Last gear and output shaft of a model servo: 1.15 N m at stall, with 58 N sideways on the horn.

Datum: shaft axis; z 0 at the lower edge of the tooth face; mm.

- Driven by a 13-tooth pinion, module 0.4, 20°, shift +0.4, 11 away toward +x, full teeth z −0.1 to 4. Ratio 3.23.
- Lower bearing 6 × 10 × 2.5, z −1.8 to 0.7. Its bore sits on a fixed post; its outer ring turns with the gear.
- Upper bearing, same size, z 6.3 to 8.8, on the shaft.
- A Ø14.8 wheel on the pinion's axis, z 4 to 5.8, passes the shaft.
- Sensor tab from below, 1.58 × 3, z 0.4 to 3.2: no play.
- Fixed stops from z 3.85 up, from radius 5.1 outward, must be met 95° either way from mid-travel. Their faces lie parallel to the radii at ±85° from +x, 1 to the pinion's side.
- Horn: 25 teeth, 5.9, z 10.6 to 14.5, M3 screw.
- 50,000 a year.

Teeth, shaft, spline and stop in one piece leave no joint to slip. Metal injection moulding forms them together in stainless 420, which hardens to 50 HRC. The tooth load is 1.15 / 0.0084 = 137 N; over 3.4 mm of face the roots see about 290 MPa.

The ratio gives 42 teeth, shifted −0.4 to keep the 11 mm centres. Root fillets are 0.12 mm. Two tooth spaces opposite the pinion are filled, since the travel never brings them into mesh, and the mould is gated on this plain land.

A skirt 12.4 mm wide holds the lower bearing. The shoulder under the upper one is 6.8 mm, which clears the passing wheel by 0.2 mm. Both seats are ground.

The stop is a 2 mm square peg, 2.6 mm high, at 5.8 mm radius. A chamfered slot 1.5 mm wide squeezes the sensor's tab by 0.08 mm. The M3 thread is 5.5 mm deep and leaves 1.15 mm under the spline's roots.

The model, in CadQuery:

```python
"""Output gear. It is built with z 0 at the lower edge of its teeth; the heights in the constants count from the servo's base, 27 lower."""

import cadquery as cq
from math import acos, cos, degrees, hypot, pi, radians, sin, tan

DRAFT, LEAD_IN = 0.6, 0.3

PRESSURE_ANGLE, SHIFT = 20, -0.4
MOULDED_BACKLASH = 0.025  # taken off the thickness of its teeth
MODULE, TEETH, GEAR_Z0, GEAR_Z1 = 0.4, 42, 27, 30.4
ROOT_R = 0.12  # fillet at the roots of moulded teeth
GEAR_W = GEAR_Z1 - GEAR_Z0
PITCH_D = MODULE * TEETH
GEAR_TIP_D = PITCH_D + 2 * MODULE * (1 + SHIFT)
GEAR_ROOT_D = PITCH_D - 2 * MODULE * (1.25 - SHIFT)
END_PLAY = 0.1
SPLINE_TEETH, SPLINE_D, SPLINE_ROOT_D, SPLINE_LAND = 25, 5.9, 5.3, 0.16
SPLINE_Z, TIP_Z, TIP_D, TIP_CHAMFER_H = 37.6, 41.5, 4.9, 0.9
HORN_THREAD_D = 3
HORN_CORE_D = 2.5
HORN_SINK_D = 4
HORN_THREAD_L, HORN_HOLE_L = 5.5, 7.2
BEARING_BORE, BEARING_D, BEARING_W, LOWER_BEARING_Z, UPPER_BEARING_Z = 6, 10, 2.5, 25.2, 33.3
JOURNAL_D, RECESS_D = BEARING_BORE - 0.004, BEARING_D - 0.01
SHOULDER_D, HUB_R, RING_RELIEF_D, RING_RELIEF_H, SKIRT_D = 6.8, 0.5, 8.8, 0.2, 12.4  # the skirt under the teeth holds the lower bearing
KEY_W, KEY_L, KEY_DEPTH = 1.5, 4.4, 2.8  # slot for the potentiometer's tab
KEY_Z = LOWER_BEARING_Z + BEARING_W + RING_RELIEF_H
STOP_W, STOP_H, STOP_R = 2, 2.6, 5.8  # square peg on the gear's face
GATE_LAND_TEETH = 3  # behind the peg, where the pinion never comes, the rim is plain
EDGE_R = 0.3


def level(z, x=0):
    return cq.Workplane("XY", origin=(x, 0, z))


def peg(d, z0, z1, draft=DRAFT):
    """A round boss or cored hole of diameter d at z0, which narrows toward z1."""
    h = abs(z1 - z0)
    way = 1 if z1 > z0 else -1
    return cq.Solid.makeCone(d / 2, d / 2 - h * tan(radians(draft)), h, cq.Vector(0, 0, z0), cq.Vector(0, 0, way))


def flank_angle(r):
    """Half the angle that an involute tooth takes up at radius r."""
    alpha = radians(PRESSURE_ANGLE)
    here = acos(min(1, PITCH_D / 2 * cos(alpha) / r))
    thickness = MODULE * (pi / 2 + 2 * SHIFT * tan(alpha)) - MOULDED_BACKLASH
    return degrees(thickness / PITCH_D + tan(alpha) - alpha - tan(here) + here)


def polar(r, angle):
    return r * cos(radians(angle)), r * sin(radians(angle))


def toothed():
    """The spur gear, with a tooth on +x."""
    root, tip, pitch = GEAR_ROOT_D / 2, GEAR_TIP_D / 2, 360 / TEETH
    foot = PITCH_D / 2 * cos(radians(PRESSURE_ANGLE))
    middle = (foot + tip) / 2
    plan = cq.Workplane("XY").moveTo(*polar(root, -flank_angle(root)))
    for k in range(TEETH):
        a = k * pitch
        plan = (
            plan.lineTo(*polar(foot, a - flank_angle(foot)))
            .threePointArc(polar(middle, a - flank_angle(middle)), polar(tip, a - flank_angle(tip)))
            .threePointArc(polar(tip, a), polar(tip, a + flank_angle(tip)))
            .threePointArc(polar(middle, a + flank_angle(middle)), polar(foot, a + flank_angle(foot)))
            .lineTo(*polar(root, a + flank_angle(root)))
            .threePointArc(polar(root, a + pitch / 2), polar(root, a + pitch - flank_angle(root)))
        )
    face = cq.Face.makeFromWires(plan.close().val())
    roots = [v for v in face.Vertices() if hypot(v.X, v.Y) < root + 0.001]
    face = face.fillet2D(ROOT_R, roots)
    return cq.Workplane(obj=cq.Solid.extrudeLinear(face, cq.Vector(0, 0, GEAR_W)))


def spline_end():
    """The splined, chamfered end of the output shaft."""
    z0, z1 = SPLINE_Z - GEAR_Z0, TIP_Z - GEAR_Z0
    pitch, land = 360 / SPLINE_TEETH, degrees(SPLINE_LAND / SPLINE_D)
    tooth = ((SPLINE_ROOT_D, land - pitch / 2), (SPLINE_D, -land), (SPLINE_D, land), (SPLINE_ROOT_D, pitch / 2 - land))
    chamfer = (
        cq.Workplane("XZ")
        .polyline([(TIP_D / 2, z1), (SPLINE_D - TIP_D / 2, z1 - 2 * TIP_CHAMFER_H), (SPLINE_D, z1)])
        .close()
        .revolve(360, (0, 0, 0), (0, 1, 0))
    )
    return (
        level(z0)
        .polyline([polar(d / 2, k * pitch + a) for k in range(SPLINE_TEETH) for d, a in tooth])
        .close()
        .extrude(z1 - z0)
        .union(peg(JOURNAL_D, z0, z0 + (JOURNAL_D - SPLINE_ROOT_D) / 2 + END_PLAY, 45))  # the teeth run out in a cone
        .cut(chamfer)
    )


def output_pocket():
    """The hollow under the output gear: the lower bearing's seat, the relief over its inner ring, and the key slot."""
    mouth, key = LOWER_BEARING_Z - GEAR_Z0, KEY_Z - GEAR_Z0
    return (
        level(mouth)
        .circle(RECESS_D / 2)
        .extrude(BEARING_W)
        .union(level(mouth).circle(RING_RELIEF_D / 2).extrude(key - mouth))
        .union(peg(RECESS_D + 2 * LEAD_IN, mouth, mouth + 2 * LEAD_IN, 45))
        .union(level(key).slot2D(KEY_L, KEY_W).extrude(KEY_DEPTH))
        .union(level(key).slot2D(KEY_L + 2 * LEAD_IN, KEY_W + 2 * LEAD_IN).extrude(LEAD_IN, taper=45))
    )


def output_body():
    """The outside of the output gear."""
    land = (GATE_LAND_TEETH - 1) * 360 / TEETH
    rim = (
        cq.Workplane("XY")
        .cylinder(GEAR_W, GEAR_TIP_D / 2, angle=land, centered=(True, True, False))
        .rotate((0, 0, 0), (0, 0, 1), 180 - land / 2)
    )
    stop = level(GEAR_W, -STOP_R).rect(STOP_W, STOP_W).extrude(STOP_H).edges("|Z").fillet(EDGE_R)
    return (
        toothed()
        .union(rim)
        .union(peg(SKIRT_D, 0, LOWER_BEARING_Z - GEAR_Z0))
        .union(stop)
        .union(level(0).circle(SHOULDER_D / 2).extrude(UPPER_BEARING_Z - GEAR_Z0))
        .union(level(0).circle(JOURNAL_D / 2).extrude(SPLINE_Z - GEAR_Z0))
        .edges("%CIRCLE")
        .filter(lambda e: abs(e.Center().z - GEAR_W) < 0.001 and abs(e.radius() - SHOULDER_D / 2) < 0.001)
        .fillet(HUB_R)
        .union(spline_end())
    )


tip = TIP_Z - GEAR_Z0
result = (
    output_body()
    .cut(output_pocket())
    .cut(level(tip).circle(HORN_THREAD_D / 2).extrude(-HORN_THREAD_L))
    .cut(level(tip).circle(HORN_CORE_D / 2).extrude(-HORN_HOLE_L))
    .cut(peg(HORN_SINK_D, tip, tip - (HORN_SINK_D - HORN_CORE_D) / 2, 45))
)
```
